Power leads leave the top of a servo motor and must turn level into a receptacle. This hollow fitting joins the two, and a sloping lid gives access. Origin at the middle of its foot on the housing; z up, y toward the receptacle; mm.

- Housing: flat strip 51 wide, M4 threads on a 40 square. The fitting must go on in any of four directions. The lead opening, 26 × 15, is centred 10 off the middle.
- Receptacle: 40 square flange, M3 screws on a 31.75 square, a 24 insert reaching 13 inward
- Lid: flat seat through z = 32.5 on the centre line, rising rearward at 45°; M3 screws at x = ±17.2
- All three joints: splash-tight with 1 mm rubber sheet (squeezed by a fifth at foot and receptacle), and earthed through the metal
- Height at most 70
- 5,000 a year

Rubber alone would let the screws set the squeeze and would break the earth path. So foot and receptacle close on bare metal, and the gasket gets a fixed gap of 0.8 mm. At the foot this is a recess cut into the sole, eight-sided so that the four screws stand outside it on solid corners. At the port, four 6 mm lands stand round the M3 threads. The lid's seat is left plain, and the lid sets its own gap.

The body is an eight-sided tower, 43 mm across with 2.8 mm walls. Its cut corners make room for the M4 heads on a 51 mm square foot, which fits the strip whichever way it is turned.

I die-cast it in A380. A core from below forms the tower and one slide from the rear forms the port, so the inside needs no machining. Ribs inside the walls hold the lid's screws. Only the three joint faces are milled, and the holes drilled or tapped.

CAD program (CadQuery, mm):

```python
"""Elbow."""

from math import radians, tan
import cadquery as cq

STOCK = 0.5
DRAFT, CORE_DRAFT = 1.5, 3
TAP_DRILL = {2.5: 2.05, 3: 2.5, 4: 3.3, 5: 4.2, 6: 5}
PITCH = {2.5: 0.45, 3: 0.5, 4: 0.7, 5: 0.8, 6: 1}
CLEARANCE = {2.5: 2.9, 3: 3.4, 4: 4.5, 5: 5.5}
DRILL_POINT = 140
GASKET_GAP = 0.8
FOOT, FOOT_R, FOOT_TOP, FOOT_CHAMFER = 51, 5.5, 6.5, 1
FOOT_PITCH, FOOT_SEAT, FOOT_SEAT_AT, FOOT_SEAT_D = 40, 5, 21.5, 12
FOOT_RECESS = 48.4
FOOT_RECESS_CORNER = 13
FOOT_RECESS_R = 6
PORT_LAND_D = 6
TOWER, TOWER_CORNER, TOWER_R, TOWER_DRAFT = 43, 9, 2, 0.8
TOWER_WALL, TOWER_CORE_DRAFT = 2.8, 1.2
LID_RIB_X, LID_RIB_Y, LID_RIB_L = 13, 2, 15
LID_SEAT_Z, LID_SLOPE, LID_TOP = 32.5, 45, 55.5
LID_SCREW_X = 17.2
LID_THREAD = 6.5
SPOUT_W, SPOUT_TOP, SPOUT_BORE = 31, 50, 27
SPOUT_RIB_W, SPOUT_RIB_TOP = 9, 53
PORT, PORT_R, PORT_Y, PORT_END, PORT_Z = 40, 4, 24, 32, 33.5
PORT_BORE, PORT_DEPTH, PORT_THREAD = 30, 5, 6
RECEPTACLE_PITCH = 31.75


def slope(angle):
    return tan(radians(angle))


def grid(x, y):
    return [(x, y), (-x, y), (-x, -y), (x, -y)]


def drill_depth(size, thread):
    return round(thread + 1.6 * PITCH[size], 1)


def tapped(size, thread):
    """A blind tapped hole that runs down from z = 0."""
    core, depth = TAP_DRILL[size], drill_depth(size, thread)
    return (
        cq.Workplane("XZ")
        .polyline([
            (0, 0),
            (size / 2, 0),
            (size / 2, -thread),
            (core / 2, -thread),
            (core / 2, -depth),
            (0, -depth - core / 2 / slope(DRILL_POINT / 2)),
        ])
        .close()
        .revolve(360, (0, 0, 0), (0, 1, 0))
        .val()
    )


def at_places(shape, plane, places):
    """Copies of a shape at places on a plane."""
    return cq.Workplane(plane).pushPoints(places).eachpoint(lambda loc: shape.moved(loc), True)


def above(plane):
    """All the space on the upper side of a plane."""
    return cq.Workplane(plane).box(300, 300, 300, centered=(True, True, False))


def rounded(width, height, radius):
    return cq.Sketch().rect(width, height).vertices().fillet(radius)


def octagon(across, corner, radius):
    a, b = across / 2, across / 2 - corner
    points = [(a, -b), (a, b), (b, a), (-b, a), (-a, b), (-a, -b), (-b, -a), (b, -a)]
    return cq.Sketch().polygon([*points, points[0]]).vertices().fillet(radius)


FOOT_HOLES = grid(FOOT_PITCH / 2, FOOT_PITCH / 2)
PORT_HOLES = grid(RECEPTACLE_PITCH / 2, RECEPTACLE_PITCH / 2)
LID_HOLES = [(LID_SCREW_X, 0), (-LID_SCREW_X, 0)]
LID_FACE = cq.Plane((0, 0, LID_SEAT_Z), (1, 0, 0), (0, -slope(LID_SLOPE), 1))
PORT_FACE = cq.Plane((0, PORT_END, PORT_Z), (1, 0, 0), (0, 1, 0))
PORT_SEAT = cq.Plane((0, PORT_END + GASKET_GAP, PORT_Z), (1, 0, 0), (0, 1, 0))  # the top of the four lands
PORT_BACK = cq.Plane((0, PORT_Y, FOOT_TOP), (1, 0, 0), (0, 1, -slope(0.6)))  # where the die's slide begins

# the foot, with seats for its screws
seat = cq.Solid.makeCone(
    FOOT_SEAT_D / 2,
    FOOT_SEAT_D / 2 + (FOOT_TOP + 1 - FOOT_SEAT) * slope(CORE_DRAFT),
    FOOT_TOP + 1 - FOOT_SEAT,
)
foot = (
    cq.Workplane("XY", origin=(0, 0, -STOCK))
    .placeSketch(rounded(FOOT, FOOT, FOOT_R))
    .extrude(FOOT_TOP + STOCK, taper=DRAFT)
    .faces(">Z")
    .edges()
    .chamfer(FOOT_CHAMFER)
    .intersect(above(cq.Plane.XY()))
    .cut(at_places(seat, cq.Plane((0, 0, FOOT_SEAT)), grid(FOOT_SEAT_AT, FOOT_SEAT_AT)))
)

# the eight-sided column that the elbow is cut from
tower = (
    cq.Workplane("XY", origin=(0, 0, FOOT_TOP))
    .placeSketch(octagon(TOWER, TOWER_CORNER, TOWER_R))
    .extrude(LID_TOP - FOOT_TOP, taper=TOWER_DRAFT)
)

# a rib from the lid's seat to the port
spout_rib = (
    cq.Workplane("XY", origin=(0, PORT_Y, SPOUT_TOP))
    .rect(SPOUT_RIB_W, 12)
    .extrude(SPOUT_RIB_TOP - SPOUT_TOP, taper=CORE_DRAFT)
)
spout = (
    cq.Workplane("XY", origin=(0, PORT_Y, FOOT_TOP))
    .rect(SPOUT_W, 20)
    .extrude(SPOUT_TOP - FOOT_TOP, taper=TOWER_DRAFT)
    .union(spout_rib)
    .cut(above(PORT_BACK))
)

# the port and its four lands
port = (
    cq.Workplane(cq.Plane((0, PORT_Y, PORT_Z), (1, 0, 0), (0, 1, 0)))
    .placeSketch(rounded(PORT, PORT, PORT_R))
    .extrude(PORT_END - PORT_Y, taper=DRAFT)
    .intersect(above(PORT_BACK))
    .union(cq.Workplane(PORT_FACE).pushPoints(PORT_HOLES).circle(PORT_LAND_D / 2).extrude(GASKET_GAP))
)

# what the core leaves free from below
lid_ribs = (  # ribs for the lid's screws
    cq.Workplane("XY", origin=(0, 0, LID_TOP))
    .placeSketch(
        cq.Sketch()
        .push([(LID_RIB_X + 5, LID_RIB_Y), (-LID_RIB_X - 5, LID_RIB_Y)])
        .rect(10, LID_RIB_L)
        .reset()
        .vertices()
        .fillet(2)
    )
    .extrude(-LID_TOP, taper=TOWER_CORE_DRAFT)
)
bay = (  # a bay under the spout
    cq.Workplane("XY", origin=(0, PORT_Y - TOWER_WALL - 5, GASKET_GAP - STOCK))
    .placeSketch(rounded(SPOUT_W - 2 * TOWER_WALL, 10, 3))
    .extrude(PORT_Z, taper=TOWER_CORE_DRAFT)
)
upright = (
    cq.Workplane("XY", origin=(0, 0, GASKET_GAP - STOCK))
    .placeSketch(octagon(TOWER - 2 * TOWER_WALL, TOWER_CORNER - 1.6, 2))
    .extrude(LID_TOP, taper=TOWER_CORE_DRAFT)
    .cut(lid_ribs)
    .union(bay)
)

# the slide from the rear
slide = cq.Workplane("XZ", origin=(0, PORT_END + STOCK, PORT_Z))
spout_bore = slide.circle(SPOUT_BORE / 2).extrude(PORT_END - LID_RIB_Y - LID_RIB_L / 2, taper=CORE_DRAFT)
port_bore = (
    cq.Workplane("XZ", origin=(0, PORT_END + STOCK, PORT_Z))
    .circle(PORT_BORE / 2)
    .extrude(PORT_DEPTH, taper=CORE_DRAFT)
)

# the recess for the sole's gasket
foot_recess = (
    cq.Workplane("XY")
    .placeSketch(octagon(FOOT_RECESS, FOOT_RECESS_CORNER, FOOT_RECESS_R))
    .extrude(GASKET_GAP)
)

elbow = (
    foot.union(tower)
    .union(spout)
    .cut(above(LID_FACE))
    .union(port)
    .cut(upright)
    .cut(spout_bore)
    .cut(port_bore)
    .cut(foot_recess)
    .cut(at_places(tapped(3, LID_THREAD), LID_FACE, LID_HOLES))
    .cut(at_places(tapped(3, PORT_THREAD), PORT_SEAT, PORT_HOLES))
    .cut(cq.Workplane("XY").pushPoints(FOOT_HOLES).circle(CLEARANCE[4] / 2).extrude(FOOT_SEAT))
)

result = elbow
```
